A lantern's glass globe stands on a round plate and needs protection from knocks, shared by two crossing guards. This is the outer one. Measure from the globe's axis and the top of the plate's rim. The plate is 0.35 mm thick there and has two 2.5 mm holes for the guard at x = -32, y = ±6.8. The glass is widest, 84.5 mm, at 27 mm up, narrows to 82.5 mm at 41 mm, and ends at 72 mm. The inner guard, of 2 mm wire, slants the opposite way and passes x = 0 at y = ±43.3, 28.3 mm up; the two are to be joined there. Side tubes limit the room: their inner edges are at x = ±53 at 27 mm up, and ±49 at 53 mm. The guard must not press on the glass, and most of the light has to get past it. It lives outdoors near the flame, and 500,000 are needed a year.

One slanting loop of wire shields the glass at several heights and hides little light. I use 2 mm S355 wire, formed on an automatic machine. Bare, it would rust outdoors, so it gets a heat-resistant paint once it is welded and clinched.

The loop climbs at about 30 degrees, from 15 mm above the rim on the side of its feet to 53 mm on the far side. At x = 0 its sides run at about y = ±45.3, one wire's thickness outside the inner guard, so the two touch at both crossings and can be spot-welded.

Towards the high end the sides close in, to 43.2 mm from the axis at the wire's centre. That leaves about 0.9 mm to the glass. The far end reaches x = 44.3, nearly 5 mm short of the tube. The loop's large bends have a 38 mm radius, close to the glass's own curve.

Both ends drop through the plate's holes with 0.25 mm of clearance a side, then turn 4 mm towards each other under the rim. This clinch holds the feet without welding them to thin sheet.

The part in OpenSCAD (millimetres):

```openscad
// Outer guard. The origin lies on the globe's axis, 75.5 mm below the top of the plate's rim.

$fn = 96;

T = 0.35;  // sheet
PLAY = 0.1;
RIM_Z = 75.5;
GUARD_WIRE = 2;
GUARD_Y = 43.3;
HOOK_BEND = 1.8;
CLINCH = 4;
GUARD_TIP = [43.3, 128.5];  // the high end (x, z)
GUARD_SLOPE = 0.57;  // the loop's fall
GUARD_GRIPS = [[42.6, 22], [43.2, 30]];  // a straight's distance from the axis, and its slant: the inner guard closes 0.6 a side over the belly
GUARD_BEND = 38;  // radius
GUARD_LOW = [-24, 26];  // (x, radius)
GUARD_FOOT = [-35.5, 15, 78.5, 6];  // (x, y, z, radius)
HOOK = [32, 6.8];
BEND_STEP = 2;  // degrees between the rings of a bend

function xyz(p) = [p[0], p[1], p[2]];
function unit(v) = v / norm(v);

// Points and directions along one bend, from direction a to direction b.
function bend(corner, a, b) =
    let (
        angle = acos(a * b),
        r = corner[3],
        start = xyz(corner) - a * r * tan(angle / 2),
        inward = unit(b - a * (a * b)),
        steps = ceil(angle / BEND_STEP)
    )
    [for (i = [0 : steps])
        let (t = angle * i / steps)
        [start + r * (a * sin(t) + inward * (1 - cos(t))), a * cos(t) + inward * sin(t)]];

// Straights and bends through (x, y, z) ends and (x, y, z, radius) corners.
function centre_line(points) =
    let (
        last = len(points) - 1,
        ways = [for (i = [0 : last - 1]) unit(xyz(points[i + 1]) - xyz(points[i]))]
    )
    [
        [xyz(points[0]), ways[0]],
        for (i = [1 : last - 1]) each bend(points[i], ways[i - 1], ways[i]),
        [xyz(points[last]), ways[last - 1]]
    ];

// A slanting loop that springs over the globe's belly; the outer one (1) is welded to the inner one (0) where they cross, in front and behind.
function guard_line(outer, clinched = true) =
    let (
        y = GUARD_Y + outer * GUARD_WIRE,
        under = RIM_Z - T - GUARD_WIRE / 2 - PLAY,
        hook = [-HOOK[0], HOOK[1]],
        end = clinched
            ? [[hook[0], hook[1], under, HOOK_BEND], [hook[0], hook[1] - CLINCH, under]]
            : [[hook[0], hook[1], under - CLINCH + 0.8]],
        tip_x = GUARD_TIP[0],
        tip_z = GUARD_TIP[1],
        grip = GUARD_GRIPS[outer][0],
        slant = GUARD_GRIPS[outer][1],
        loop = [
            [tip_x, (grip - tip_x * sin(slant)) / cos(slant), GUARD_BEND],
            [(grip - y * cos(slant)) / sin(slant), y, GUARD_BEND],
            [GUARD_LOW[0], y, GUARD_LOW[1]]
        ],
        side = [
            for (p = loop) [p[0], p[1], tip_z - (tip_x - p[0]) * GUARD_SLOPE, p[2]],
            GUARD_FOOT,
            [hook[0], hook[1], RIM_Z + 2, HOOK_BEND],
            each end
        ]
    )
    [
        for (i = [len(side) - 1 : -1 : 0])
            let (p = side[i])
            len(p) > 3 ? [p[0], -p[1], p[2], p[3]] : [p[0], -p[1], p[2]],
        each side
    ];

// Round wire of diameter d along a line of [point, direction] pairs.
module wire(line, d) {
    n = $fn;
    rings = len(line);

    // each ring's first spoke follows from the one before, so the skin doesn't twist
    spokes = [
        for (i = 0, u = unit(cross(line[0][1], [1, 0, 0]));
             i < rings;
             i = i + 1, u = i < rings ? unit(u - line[i][1] * (u * line[i][1])) : u)
            u
    ];

    skin = [
        for (i = [0 : rings - 1])
            let (u = spokes[i], v = cross(line[i][1], u))
            for (j = [0 : n - 1])
                line[i][0] + d / 2 * (u * cos(360 * j / n) + v * sin(360 * j / n))
    ];

    faces = [
        [for (j = [0 : n - 1]) j],
        for (i = [0 : rings - 2], j = [0 : n - 1])
            let (a = i * n + j, b = i * n + (j + 1) % n)
            each [[a, a + n, b + n], [a, b + n, b]],
        [for (j = [n - 1 : -1 : 0]) (rings - 1) * n + j]
    ];

    polyhedron(points = skin, faces = faces, convexity = 6);
}

clinched = true;
points = guard_line(1, clinched);
d = GUARD_WIRE;

wire(centre_line(points), d);
```
